An endless track carries one side of a pool robot over tiles, up walls and across crests.

- Two wheels, axles 318.9 mm apart. Belt seats of radius 62.9 with 43 grooves, and 32.9 with 23 grooves, at the flange; both taper to 0.45 less at the outer end.
- Grooves 3.2 deep, 5.8 wide at the mouth and 3.6 at the bottom.
- A guide flange on the inner side, 135 from the robot's middle; a cover starts at 179. Its slide rails reach into the loop as far as 140, behind the inner teeth of both runs: by 1.3 there, but by only 0.5 at the track's outer edge.
- Over the track, the radii must stay within 70 and 40.
- The large wheel drives with up to 4.7 N m.
- No tensioner is provided.
- Must grip wet tile; chlorinated water and sun.
- 60,000 a year, two to a robot.

With no tensioner, the loop must make its own tension. I mould it in its running shape but about 1.1 % short, and let the wheels stretch it. A belt 3.5 thick and 43 wide has 150 mm². At a stiffness of about 25 MPa, 1.1 % gives some 42 N in each run. That calls for a rubber that holds most of its tension and can be injected round a toothed core: TPU. It must be a polyether grade, as polyester breaks down in water, and black with carbon against the sun.

The stretched belt needs a pitch of about 9.4 to match both wheels, which makes 101 teeth. Each tooth is 2.8 high and tapers from 4.5 to 2.6, so it drops into its groove with play. At 4.7 N m the belt pulls with 73 N, shared by some twenty teeth on the large wheel. That shifts 36.5 N from one run to the other, so a new track stays taut in both.

TPU slackens with time, though. Once a third of the tension is gone, the 28 N left keep both runs taut only up to 3.6 N m; above that, one goes loose. Whether the teeth then jump must be tried on an aged track. If they do, the loop must be moulded 4 shorter, with TRACK_SHORT at 3. The wheels then stretch it by 1.5 %, to 58 N a run, and the 39 N left after the same loss keep both runs taut at 4.7 N m.

Outside are 101 ribs, 2.2 high and 3.4 wide at the tip. They stand midway between the inner teeth, so no place in the belt is thick on both sides and it bends evenly round the small wheel.

The model, in build123d:

```python
"""Track."""

import math
from functools import cache
from build123d import *

DRAFT = 1.0
FRONT_R, REAR_R = 38, 68
WHEELBASE = 317.5
FRONT = (-178, FRONT_R)
REAR = (FRONT[0] + WHEELBASE, REAR_R)
SPAN = math.dist(FRONT, REAR)
RAKE = math.degrees(math.atan2(REAR_R - FRONT_R, WHEELBASE))
TRACK_X, TRACK_W = 135, 43
RIBS, RIB_H, BELT = 101, 2.2, 3.5
LUG_H = 2.8  # the track's inner teeth
TRACK_SHORT = 2


def polar(radius, angle):
    return radius * math.cos(math.radians(angle)), radius * math.sin(math.radians(angle))


def drawn(sketch, z0, z1, draft=DRAFT):
    """The sketch, lying at z0, drawn to z1; it narrows by the draft."""
    face = sketch.face().moved(Pos(0, 0, z0))
    face = face if face.normal_at().Z * (z1 - z0) > 0 else -face
    return Solid.extrude_taper(face, (0, 0, z1 - z0), draft) if draft else Solid.extrude(face, (0, 0, z1 - z0))


def outline(points, radii=0):
    """A polygon with one radius, or one for each corner."""
    with BuildSketch() as sketch:
        turning = sum(a[0] * b[1] - a[1] * b[0] for a, b in zip(points, [*points[1:], points[0]]))
        Polygon(*(points if turning > 0 else points[::-1]), align=None)
        for point, radius in zip(points, radii if isinstance(radii, (list, tuple)) else [radii] * len(points)):
            if radius:
                fillet(sketch.vertices().sort_by_distance((*point, 0))[0], radius)
    return sketch.sketch


def teardrop(inset, short=0):
    """The outline over the track, less inset, from the front axle along x; short draws both ends in along the straight runs."""
    shift, angle = short * math.sin(math.radians(RAKE)), 90 + RAKE
    front, rear = FRONT_R - inset + shift, REAR_R - inset - shift
    a, b = (short + polar(front, angle)[0], polar(front, angle)[1]), (SPAN - short + polar(rear, angle)[0], polar(rear, angle)[1])
    with BuildSketch() as sketch:
        with BuildLine():
            ThreePointArc(a, (short - front, 0), (a[0], -a[1]))
            Line((a[0], -a[1]), (b[0], -b[1]))
            ThreePointArc((b[0], -b[1]), (SPAN - short + rear, 0), b)
            Line(b, a)
        make_face()
    return sketch.sketch


def round_the_track(distance, inset):
    """The place at that share (0 to 1) of the way round the moulded track's pitch line from the tail, inset from the ribs' tips; x points outward."""
    shift, angle = TRACK_SHORT * math.sin(math.radians(RAKE)), 90 + RAKE
    small, large, span = FRONT_R + shift, REAR_R - shift, SPAN - 2 * TRACK_SHORT
    front, rear, straight = small - RIB_H - BELT / 2, large - RIB_H - BELT / 2, span * math.cos(math.radians(RAKE))
    bend = rear * math.radians(angle)
    half = bend + straight + front * math.radians(180 - angle)
    way, s = (1, 2 * half * distance) if distance <= 0.5 else (-1, 2 * half * (1 - distance))
    run = min(max((s - bend) / straight, 0), 1)
    turn = way * (math.degrees(s / rear) if s < bend else angle + math.degrees(max(s - bend - straight, 0) / front))
    return Pos(TRACK_SHORT + span * (1 - run), 0) * Rot(0, 0, turn) * Pos(large + (small - large) * run - inset, 0)


@cache
def make_track():
    rib = outline([(0, -1.7), (0, 1.7), (-RIB_H - 0.4, 2.5), (-RIB_H - 0.4, -2.5)])
    lug = outline([(0.4, -2.4), (0.4, 2.4), (-LUG_H, 1.3), (-LUG_H, -1.3)])
    with BuildPart() as track:
        add(drawn(teardrop(RIB_H, TRACK_SHORT), TRACK_X, TRACK_X + TRACK_W, 0))
        add(drawn(teardrop(RIB_H + BELT, TRACK_SHORT), TRACK_X, TRACK_X + TRACK_W, 0), mode=Mode.SUBTRACT)
        add([drawn(rib, TRACK_X, TRACK_X + TRACK_W - 2, 0).moved(round_the_track((k + 0.5) / RIBS, 0)) for k in range(RIBS)])
        add([drawn(lug, TRACK_X, TRACK_X + TRACK_W, 0).moved(round_the_track(k / RIBS, RIB_H + BELT)) for k in range(RIBS)])
    return track.part


result = make_track()
```
